Please design the cross arm that carries one pair of motors on a 55 g indoor racing drone. There are two alike per drone, so 4,000 a year. Datum: the arm's middle, X forward, Y left, heights from its top face.

- Motors: steel cans 8.5 mm across, upright, at X −7.5, Y ±40.8. They go in from below and should come out by thumb. Thrust is 0.27 N each.
- Two walls stand on top, inner faces at Y ±10, 1.21 thick. Their lugs reach 2 mm down, from 2.9 to 4.9 mm ahead of and behind the middle.
- M1.2 screws come down at X 0, Y ±7.8, to 3.35 below the top. Each runs in a 2.02 mm bush, pressed in 1.25 deep, with a 3 mm flange on top.
- Their nuts, 2.5 across flats and 1 high, must stay in the arm when it is taken off.

The worst load is a landing, 15 N upward at one motor.

The landing decides the section. I rout the arm from 2.5 mm phenolic sheet, with limbs 5.2 wide. Where the underside channel begins, the stress is 15 × 27.5 / 4.2 = 98 MPa, against roughly 130 MPa at break. At 2 mm thick it would be about 162 MPa. The channels are only 0.3 deep, since a landing stretches that face.

The middle is 7.2 wide, which leaves a 4.6 neck between the 1.4 mm notches for the lugs.

Each motor sits in a 12.8 mm ring. Fifteen scallops divide its bore into lands, and only three of them touch the can, 0.05 tight. The ring therefore bends rather than stretches, and a thumb can push the motor out. A 0.3 mm lead-in opens the underside.

The bush holes are reamed to 2 H7. Below them, hexagon pockets 0.8 deep have corners rounded to 0.6, into which the nut's corners bite. The nut then pulls the arm up against the flange.

The part in CadQuery (millimetres):

```python
"""Arm. Cross arm; Z = 0 is its underside, which has the channels."""

import math

import cadquery as cq

ROTOR_Y = 40.8
ARM_T = 2.5
SWEEP = 7.5
SADDLE_W, SADDLE_Y, SHOULDER, LIMB_W, LIMB_ANGLE = 7.2, 12.2, 2.4, 5.2, 7
RING_D, SCALLOPS, SCALLOP_D, SCALLOP_PCD = 12.8, 15, 1.4, 7.8
SEAT_D, SEAT_TIGHT, SEAT_LEAD = 8.6, 0.05, 0.3  # only three lands grip the can, so the ring springs and a thumb pushes a motor out
CHANNEL_W, CHANNEL_DEPTH, CHANNEL_Y = 3, 0.3, 8.2  # shallow, as they lie in the face that a landing stretches
LIMB_CHANNEL = (7, 27.5)  # from the ring, along the limb
KEY_W, NOTCH_X = 1.4, 3  # the notches take the lugs of the painted walls
SCREW_Y = 7.8
SPARE_Y = 3.4
SPARE_HOLE = 2.2
POCKET_AF, POCKET_R, POCKET_DEPTH = 2.52, 0.6, 0.8  # the nut's corners bite into the pocket's round ones and keep it in
WALL_GAP = 20
SPACER_HOLE = 2
MOTOR_D = 8.5


def motor_seat():
    """The bore between a ring's scallops: clear of the can, but for three flats."""
    flats = cq.Workplane().polygon(3, 2 * (MOTOR_D - SEAT_TIGHT)).extrude(ARM_T)
    return cq.Workplane().circle(SEAT_D / 2).extrude(ARM_T).intersect(flats)


ring = cq.Workplane(origin=(-SWEEP, ROTOR_Y, 0)).transformed(rotate=(0, 0, LIMB_ANGLE))
limb_l, edge, notch_y = ROTOR_Y - SADDLE_Y + 2, SADDLE_W / 2, (WALL_GAP + KEY_W) / 2
ring_r = RING_D / 2
limb_x = ring_r - LIMB_W  # the limb's other side is tangent to the ring
seat = motor_seat().translate((-SWEEP, ROTOR_Y, 0))

limb = (
    ring.moveTo(limb_x, -limb_l)
    .lineTo(limb_x, -math.sqrt(ring_r**2 - limb_x**2))
    .threePointArc((-ring_r, 0), (ring_r, 0))
    .lineTo(ring_r, -limb_l)
    .close()
    .extrude(ARM_T)
    .edges("|Z")
    .filter(lambda e: ROTOR_Y - RING_D < e.Center().y < ROTOR_Y - 1)
    .fillet(2)
)
half = (
    cq.Workplane()
    .polyline([(edge, 0), (edge, SADDLE_Y), (edge - 2, SADDLE_Y + SHOULDER), (2 - edge, SADDLE_Y + SHOULDER), (-edge, SADDLE_Y), (-edge, 0)])
    .close()
    .extrude(ARM_T)
    .union(limb)
    .edges("|Z")
    .filter(lambda e: SADDLE_Y + 0.1 < e.Center().y < SADDLE_Y + SHOULDER)
    .fillet(1)
)

notches = (
    cq.Workplane()
    .pushPoints([(NOTCH_X + 1, notch_y), (-NOTCH_X - 1, notch_y)])
    .slot2D(2 + KEY_W, KEY_W)
    .extrude(ARM_T)
)
scallops = (
    cq.Workplane(origin=(-SWEEP, ROTOR_Y, 0))
    .polarArray(SCALLOP_PCD / 2, 0, 360, SCALLOPS)
    .circle(SCALLOP_D / 2)
    .extrude(ARM_T)
)
screw = cq.Workplane().center(0, SCREW_Y).circle(SPACER_HOLE / 2).extrude(ARM_T)
spare = cq.Workplane().center(0, SPARE_Y).circle(SPARE_HOLE / 2).extrude(ARM_T)
limb_channel = (
    ring.center(ring_r - LIMB_W / 2, -sum(LIMB_CHANNEL) / 2)
    .slot2D(LIMB_CHANNEL[1] - LIMB_CHANNEL[0] + CHANNEL_W, CHANNEL_W, 90)
    .extrude(CHANNEL_DEPTH)
)
lead = cq.Workplane(
    obj=cq.Solid.makeCone(MOTOR_D / 2 + SEAT_LEAD, MOTOR_D / 2 - SEAT_LEAD, 2 * SEAT_LEAD)
).translate((-SWEEP, ROTOR_Y, 0))
half = half.cut(notches).cut(seat).cut(scallops).cut(screw).cut(spare).cut(limb_channel).cut(lead)

channel = cq.Workplane().slot2D(2 * CHANNEL_Y + CHANNEL_W, CHANNEL_W, 90).extrude(CHANNEL_DEPTH)
pockets = (
    cq.Workplane()
    .transformed(rotate=(0, 0, 90))
    .pushPoints([(-SCREW_Y, 0), (SCREW_Y, 0)])
    .polygon(6, POCKET_AF / math.cos(math.radians(30)))
    .extrude(POCKET_DEPTH)
    .edges("|Z")
    .fillet(POCKET_R)
)
arm = half.union(half.mirror("XZ")).cut(channel).cut(pockets)

result = arm
```
